- Function: holds the side lid of a pool cleaner shut, and releases it when a finger presses in. A tug on the lid alone must not open it.
- Datum: centre of the machine at ground level; x outward, z up (mm).
- Hull: two bosses for 4.2 screws, tops at (187, ±15, 64). Above z 137.5 the hull is open for the latch, 65.8 wide outboard of x 203 and 53.4 wide inboard of it.
- Lid: a loop in its rim, outer face at x 212 and 2.5 thick, with a slot 60 wide. The slot's sill is at z 138 in mid-wall and falls outward by 18°; its top is at z 155.
- Release: under 4 travel, about 6 N.
- Water must not be drawn in through the slot.
- Chlorinated water, sand, sun; 24,000 a year.

A single moulded spring does this without a pivot or a separate coil, and acetal keeps its spring in water.

The foot, 4 mm thick, is screwed to the hull. From it a blade 2.8 mm thick rises about 72 mm, widening from 42 to 52 mm. Pressed in by about 3.4 mm it needs 3 × 2,700 × 86 × 3.4 / 72³ ≈ 6 N. There the head meets the hull, so the blade can't be overbent.

The hook's underside slopes by the same 18° as the sill. A lift on the lid therefore draws the hook further in, and only a finger frees it.

Behind the hook stands a plate 62.6 mm wide. It overlaps the 60 mm slot at both ends and shuts it against the suction inside. The long inside corners are rounded with 1.2 mm, since the blade bends at its root.

The part in CadQuery (millimetres):

```python
"""Latch. A spring blade whose hook stands in the lid's loop. The plate behind the hook shuts the slot; pressed in, it stops on the hull."""

from math import radians, tan
import cadquery as cq

WALL = 2.5
DRAFT = 0.6
CORNER_R = 1.2
SIDES = (1, -1)
CLEAR = 4.6
PLAN = [(212, 0), (208, 70), (200, 135), (189, 177), (167, 206), (125, 219), (70, 225), (0, 227)]
HALF_W = PLAN[0][0]
SLOT_W = 60
SLOT_Z = 138
SLOT_H = 17
LATCH_SCREW, LATCH_SEAT, LATCH_X, LATCH_LEAN = (187, 15), 64, 193.5, 1.5
LATCH_T = 2.8
LATCH_FOOT = 4
LATCH_W = 42
NOSE_R = 580
NOSE_W = 52
HEAD_X, HEAD_W, UNDERCUT = 206.5, SLOT_W + 2.6, 18  # the plate that shuts the loop's slot, and the slope of the hook


def slope(angle):
    return tan(radians(angle))


def behind_loop(depth):
    """All that lies so deep behind the outer face of a lid's loop."""
    x, z = HALF_W - depth - NOSE_R, SLOT_Z - 20
    r = NOSE_R + 20 * slope(1.5)
    cone = cq.Solid.makeCone(r, r - 60 * slope(1.5), 60, cq.Vector(x, 0, z), cq.Vector(0, 0, 1))
    return cq.Workplane(obj=cone).rotate((x, 0, z), (x, 0, z + 1), 180)


def hook_z(x):
    """The sill of the loop's slot falls outward, so that a lift draws the latch's hook in."""
    return SLOT_Z - (x - HALF_W + WALL / 2) * slope(UNDERCUT)


heel, foot, shelf, top = LATCH_SCREW[0] - 6, LATCH_SEAT + LATCH_FOOT, hook_z(HEAD_X) + 0.3, SLOT_Z + SLOT_H + 1


def under_latch():
    """All below the latch's foot, blade and hook."""
    return (
        cq.Workplane("XZ")
        .polyline([
            (100, 0), (100, LATCH_SEAT), (LATCH_X + LATCH_T, LATCH_SEAT), (LATCH_X + LATCH_T + LATCH_LEAN, shelf),
            (HEAD_X, shelf), (300, hook_z(300) + 0.3), (300, 0),
        ])
        .close()
        .extrude(100, both=True)
    )


front = (
    cq.Workplane("YZ", origin=(170, 0, 0))
    .polyline([
        (LATCH_W / 2, LATCH_SEAT), (NOSE_W / 2, shelf), (NOSE_W / 2 - 0.3, top),
        (-NOSE_W / 2 + 0.3, top), (-NOSE_W / 2, shelf), (-LATCH_W / 2, LATCH_SEAT),
    ])
    .close()
    .extrude(50)
)

beyond_loop = (
    cq.Workplane("XY", origin=(HALF_W, 0, SLOT_Z - 5))
    .rect(10, 2 * SLOT_W)
    .extrude(30)
    .cut(behind_loop(0.1))
)

head_h = top - SLOT_Z + 1
less = head_h * slope(DRAFT)
head = (
    cq.Workplane("XY", origin=(HEAD_X + 4, 0, SLOT_Z - 1))
    .rect(8, HEAD_W)
    .workplane(offset=head_h)
    .rect(8 - 2 * less, HEAD_W - 2 * less)
    .loft(ruled=True)
    .intersect(behind_loop(WALL + 0.3))
)

latch = (
    cq.Workplane("XZ")
    .polyline([
        (heel, LATCH_SEAT), (HALF_W + 1, LATCH_SEAT), (HALF_W + 1, SLOT_Z + 1), (HEAD_X + 1, top - 3), (HEAD_X + 1, shelf + LATCH_T),
        (LATCH_X + LATCH_LEAN, shelf + LATCH_T), (LATCH_X, foot), (heel, foot),
    ])
    .close()
    .extrude(NOSE_W, both=True)
    .intersect(front)
    .cut(beyond_loop)
    .union(head)
    .cut(under_latch())
)

# the inside corners at the blade's foot, under the shelf and behind the plate
latch = latch.edges(
    cq.selectors.NearestToPointSelector((LATCH_X, 0, foot))
    + cq.selectors.NearestToPointSelector((LATCH_X + LATCH_T + LATCH_LEAN, 0, shelf))
    + cq.selectors.NearestToPointSelector((HEAD_X, 0, shelf + LATCH_T))
).fillet(CORNER_R)

for s in SIDES:
    latch = latch.cut(cq.Workplane(obj=cq.Solid.makeCone(
        CLEAR / 2, CLEAR / 2 + LATCH_FOOT * slope(DRAFT), LATCH_FOOT,
        cq.Vector(LATCH_SCREW[0], s * LATCH_SCREW[1], foot), cq.Vector(0, 0, -1),
    )))

result = latch
```
